- Job: grip a solar cable where it enters a plug, so that an 80 N pull never reaches the crimp inside.
- Positions are x along the cable, from the back of the plug housing's collar toward the cable's tail.
- Cable: sheath 6.0 mm across. The part is threaded on from the cable's end and must slide freely until it is clamped.
- Housing: a hollow spigot ends at x = 20, 12 across outside and 10.9 inside. Four notches in its end are 2.5 wide and 1.5 deep.
- Rubber seal: a flange 10 across ends flush with the spigot and must be kept in. Its sleeve, 8.4 across, runs on to x = 27.5.
- Nut: turns as it comes down, then stops hard. Its bore is then 12.4 at x = 25 and narrows evenly to 8.4 at x = 31.
- It stays clamped for 25 years, in damp, at −40 to +85 °C in air.
- Three per harness, 180,000 a year.

A nut that always stops at the same place can close a ring of fingers by a fixed amount, so the grip needs no torque setting. Eight fingers, 8 long, stand on a closed base. Their claws are moulded 6.4 across, to slide over the 6.0 sheath, and the nut's cone closes them to 5.3, which is 0.35 into the sheath on each side. A pull draws them further into the cone.

Closing bends a finger 1.25 thick by 0.55, a strain of about 1.5 × 1.25 × 0.55 / 7.5² = 1.8%. It lasts for the harness's life, so I choose PA6, which is tough and less prone to stress cracking than polycarbonate. Its swelling in damp does no harm in these loose fits.

The gaps between claws, 0.78 as moulded, still measure 0.35 when closed, so the fingers never jam on each other.

Four lugs, 2.2 wide, stand in the spigot's notches. Without them the nut would turn the ring and twist the seal. The base's 8.9 bore overlaps the seal's 10 flange and keeps it in.

The model, in CadQuery:

```python
"""Pinch ring. Drawn free, as it is moulded: open, clear of seal and cable. The seated nut's cone closes the claws from 6.4 to 5.3"""

from math import radians, tan
import cadquery as cq

CORE_DRAFT = 0.5
EDGE = 0.3
CABLE_D = 6
THREAD_L = 18.5
SPIGOT_D = 12
SPIGOT_L = 20
SEAT_D = 10
LUGS, LUG_W, LUG_L, LUG_PLAY = 4, 2.5, 1.5, 0.15  # they key the pinch ring to the spigot
PINCH_BASE_D, PINCH_BASE_L, PINCH_L, BASE_BORE_D = 12, 2, 10, 8.9
FINGER_D, FINGER_BORE_D, KNEE_D, KNEE_L, TIP_D, CLAW_D = 11.2, 8.7, 11, 1.5, 10.2, CABLE_D + 0.4  # as moulded
FINGERS, FINGER_GAP = 8, 14  # the gap in degrees
SEAL_L = 7.5
PINCH_ROOT, SEAL_END, PINCH_TIP = SPIGOT_L + PINCH_BASE_L, SPIGOT_L + SEAL_L, SPIGOT_L + PINCH_L


def turned(*outline, arc=360):
    """A solid of revolution about X, from (x, diameter) corners."""
    return (
        cq.Workplane("XY")
        .polyline([(x, d / 2) for x, d in outline])
        .close()
        .revolve(arc, (0, 0, 0), (1, 0, 0))
    )


def drafted(d, length):
    """The diameter of a core, that far toward its root from where it is d."""
    return d + 2 * length * tan(radians(CORE_DRAFT))


def lugs(play):
    """The notches in the spigot's end; less their play, the lugs that stand in them"""
    return (
        cq.Workplane("YZ", origin=(SPIGOT_L, 0, 0))
        .polarArray(SPIGOT_D / 2, 0, 360, LUGS)
        .rect(SPIGOT_D / 2, LUG_W - 2 * play)
        .extrude(play - LUG_L)
    )


BASE_BORE = [(SPIGOT_L, drafted(BASE_BORE_D, PINCH_BASE_L)), (PINCH_ROOT, BASE_BORE_D)]
FINGER_BORE = [(PINCH_ROOT, FINGER_BORE_D), (SEAL_END, drafted(FINGER_BORE_D, PINCH_ROOT - SEAL_END)), (PINCH_TIP - 2 * EDGE, CLAW_D), (PINCH_TIP - EDGE, CLAW_D)]

part = (
    lugs(LUG_PLAY)
    .intersect(turned((THREAD_L, SEAT_D + EDGE), (SPIGOT_L, SEAT_D + EDGE), (SPIGOT_L, PINCH_BASE_D - LUG_PLAY), (THREAD_L, PINCH_BASE_D - EDGE)))
    .union(turned(*BASE_BORE, (PINCH_ROOT, PINCH_BASE_D - EDGE), (SPIGOT_L, PINCH_BASE_D)))
)
outside = [(PINCH_TIP, CLAW_D + 2 * EDGE), (PINCH_TIP, TIP_D), (PINCH_TIP - KNEE_L, KNEE_D), (PINCH_ROOT, FINGER_D)]
finger = turned(*FINGER_BORE, *outside, arc=360 / FINGERS - FINGER_GAP)
for k in range(FINGERS):
    part = part.union(finger.rotate((0, 0, 0), (1, 0, 0), k * 360 / FINGERS + FINGER_GAP / 2))

result = part
```
